A toy robot's arm is turned by hand at the shoulder. This half of the upper arm faces the body and carries the whole arm.

Datum: z = 0 and y = 0 on the shoulder axis, with x outward from the robot's middle.
1. The body's wall lies between x = 37.2 and 41.6 and has a 12.5 mm bore, chamfered by 0.4 mm at x = 37.2. It is split through the axis and closes round whatever stands in it.
2. The bore's outer 1.9 mm is stepped to 14.8 mm for a rubber friction ring, 12 × 1.5 mm.
3. The arm turns all round and must not pull out.
4. The outer half meets it at x = 45.5 and is cemented to it along the rim, with 2.2 mm sockets 6 mm deep at y = ±7.5, z = −5. Its rim is 26 mm wide at z = −5, 14.4 at −23 and 10.8 at 14.
5. Worst load: 30 N along x, 69 mm below the axis. It comes through an elbow shank, y = ±3.5, that lies against this half at x = 45.6, z = −23 to −6.3.
6. Moulds may have two side actions.
7. Quantity: 200,000 a year.

Because the body closes round the joint, the peg can be one piece with the arm, and no screw or snap has to hold it. Behind the wall stands an 18 mm flange, 3 mm thick. The neck is 12.3 mm, which leaves 0.2 mm of play in the bore and squeezes the ring by a sixth.

The load bends the neck with 30 × 69 = 2,070 N mm. Hollowed by a 5.5 mm blind bore, its section modulus is 175 mm³, so the stress is 12 MPa, moderate for ABS. The bore keeps the peg from sinking as it cools. Roots of 0.6 mm at both ends of the neck spare it sharp corners, and the arm's 1.8 mm wall is thickened to 3 mm behind it.

The flange and neck are undercut, so two slides form them. Two 2 mm pins enter the outer half's sockets, and the end wall and a bulkhead back the elbow.

The model, in CadQuery:

```python
"""Upper arm inner. It carries the shoulder's peg: a flange behind the torso's wall, and a plain neck with round roots."""

import math
import cadquery as cq

DRAFT = 0.6
LEAN = 2.0  # draft of the sculpted halves at their seam
BOSS = 4.2
PIN = 2.0
PLAY = 0.2
SHOULDER_IN, SHOULDER_OUT, SHOULDER_BORE = 37.2, 41.6, 12.5
FLANGE_D, FLANGE, PEG_BORE, PEG_PAD, PEG_ROOT = 18, 3, 5.5, 3, 0.6  # 30 N sideways at the claw is 12 MPa in the peg, 67 N is 27
ARM_WALL = 1.8
UPPER_SEAM = 45.5
UPPER_ARM = [
    (-23.0, 0, 7.2, 1.0, (10.9, 4.0, 0.4), (2.6, 3.0, 0.2)),
    (-21.5, 0, 8.6, 0.7, (11.7, 4.0, 0.3), (3.0, 3.0, 0.2)),
    (-15.0, 0, 11.6, 0.2, (13.0, 4.2, 0.2), (3.7, 3.5, 0.2)),
    (-5.0, 0, 13.0, 0.0, (13.9, 4.2, 0.0), (3.7, 4.0, 0.0)),
    (4.0, 0, 12.6, -0.2, (13.7, 3.8, -3.0), (3.7, 4.0, -0.1)),
    (10.0, 0, 10.4, -0.8, (13.3, 3.5, -6.8), (3.6, 3.5, -0.3)),
    (13.2, 0, 7.4, -1.2, (12.9, 3.5, -8.9), (3.2, 3.0, -0.5)),
    (14.1, 0, 5.4, -1.3, (12.6, 3.5, -9.2), (2.6, 3.0, -0.6)),
]
BULKHEADS = (-9.2, -39)
BULKHEAD = 1.3
UPPER_PINS = [(-7.5, -5), (7.5, -5)]
X = cq.Vector(1, 0, 0)


def slope(degrees):
    return math.tan(math.radians(degrees))


def post(at, way, d, length, draft=DRAFT):
    """A boss or a cored hole: d across where it starts, and wider by the draft along its way."""
    return cq.Solid.makeCone(d / 2, d / 2 + length * slope(draft), length, cq.Vector(*at), way)


def arch(half, depth, fullness, place):
    """Half a rounded outline, from +half over depth to -half, leaning in by the draft. Fullness 2 is an ellipse, 6 nearly square."""
    lean = min(slope(LEAN) * depth, 0.3 * half)
    turns = [k * math.pi / 400 for k in range(401)]
    highs = [abs(math.sin(t)) ** (2 / fullness) if 0 < k < 400 else 0 for k, t in enumerate(turns)]
    fine = [
        cq.Vector((half - lean * h) * math.copysign(abs(math.cos(t)) ** (2 / fullness), math.cos(t)), depth * h)
        for t, h in zip(turns, highs)
    ]
    run = [0]
    for a, b in zip(fine, fine[1:]):
        run.append(run[-1] + (b - a).Length)
    points = [fine[0]]
    for k in range(1, 12):
        s = run[-1] * k / 12
        i = max(j for j in range(400) if run[j] <= s)
        points.append(fine[i] + (fine[i + 1] - fine[i]) * ((s - run[i]) / (run[i + 1] - run[i])))
    points.append(fine[-1])
    ways = [cq.Vector(-lean, way * depth).normalized() * (run[-1] / 12) for way in (1, -1)]
    return cq.Edge.makeSpline(
        [place(p.x, p.y) for p in points],
        tangents=[place(w.x, w.y) - place(0, 0) for w in ways],
        parameters=list(range(13)),
        scale=False,
    )


def even(rows, count):
    """Rows at even steps, on curves that pass through the given ones and never overshoot them."""
    steps = [math.hypot(b[0] - a[0], max(abs(v - u) for u, v in zip(a[1:], b[1:]))) for a, b in zip(rows, rows[1:])]
    rates = [[(v - u) / h for u, v in zip(a, b)] for a, b, h in zip(rows, rows[1:], steps)]
    slopes = [rates[0], *([2 * p * q / (p + q) if p * q > 0 else 0 for p, q in zip(a, b)] for a, b in zip(rates, rates[1:])), rates[-1]]
    out = []
    for i in range(count):
        s, k = i * sum(steps) / (count - 1), 0
        while k < len(steps) - 1 and s > steps[k]:
            s, k = s - steps[k], k + 1
        t, h = s / steps[k], steps[k]
        out.append([(1 + 2 * t) * (1 - t) ** 2 * a + t * (1 - t) ** 2 * h * p + t * t * (3 - 2 * t) * b + t * t * (t - 1) * h * q
                    for a, b, p, q in zip(rows[k], rows[k + 1], slopes[k], slopes[k + 1])])
    return out


def upper_arm(inset=0):
    """The left upper arm inside its seam, lofted along z. With an inset it is the room inside."""
    sections = []
    for z, centre, half, lift, *_, depth, fullness, rise in even([(*r[:4], *r[4], *r[5]) for r in UPPER_ARM], 22):
        place = lambda u, v: cq.Vector(UPPER_SEAM - v, centre + u, z + lift * inset + rise * v / depth)
        edge = arch(half - inset, depth - inset, fullness, place)
        sections.append(cq.Wire.assembleEdges([edge, cq.Edge.makeLine(edge.endPoint(), edge.startPoint())]))
    return cq.Workplane(obj=cq.Solid.makeLoft(sections))


neck, flange, face, arm = (SHOULDER_BORE - PLAY) / 2, FLANGE_D / 2, SHOULDER_IN - PLAY, SHOULDER_OUT + PLAY
root, bow = neck + PEG_ROOT, 0.3 * PEG_ROOT
pad = post((arm + PEG_PAD, 0, 0), -X, 21, PEG_PAD, 20)

grow = 2 * 15 * slope(DRAFT)
bulkhead = (
    cq.Workplane("YZ", origin=(UPPER_SEAM, 0, BULKHEADS[0]))
    .rect(40, BULKHEAD)
    .workplane(offset=-15)
    .rect(40 + grow, BULKHEAD + grow)
    .loft(ruled=True)
)

room = upper_arm(ARM_WALL).cut(bulkhead)
for y, z in UPPER_PINS:
    room = room.cut(post((UPPER_SEAM, y, z), -X, BOSS, 14))
room = room.cut(pad)

# plain pins with chamfered ends
pins = (
    cq.Workplane("YZ", origin=(UPPER_SEAM - 1, 0, 0))
    .pushPoints(UPPER_PINS)
    .circle(PIN / 2)
    .extrude(4)
    .faces(">X")
    .chamfer(0.3)
)

shoulder = (
    cq.Workplane("XY")
    .moveTo(face - FLANGE, 0)
    .lineTo(face - FLANGE, flange)
    .lineTo(face - 0.4, flange)
    .lineTo(face, flange - 0.3)
    .lineTo(face, root)
    .threePointArc((face + bow, neck + bow), (face + PEG_ROOT, neck))
    .lineTo(arm - PEG_ROOT, neck)
    .threePointArc((arm - bow, neck + bow), (arm - 0.01, root))
    .lineTo(arm + 1, root)
    .lineTo(arm + 1, 0)
    .close()
    .revolve(360, (0, 0, 0), (1, 0, 0))
)

result = (
    upper_arm()
    .cut(room)
    .union(pins)
    .union(shoulder)
    .cut(post((SHOULDER_IN - 0.6, 0, 0), X, PEG_BORE, UPPER_SEAM - SHOULDER_IN + 0.6))
)
```
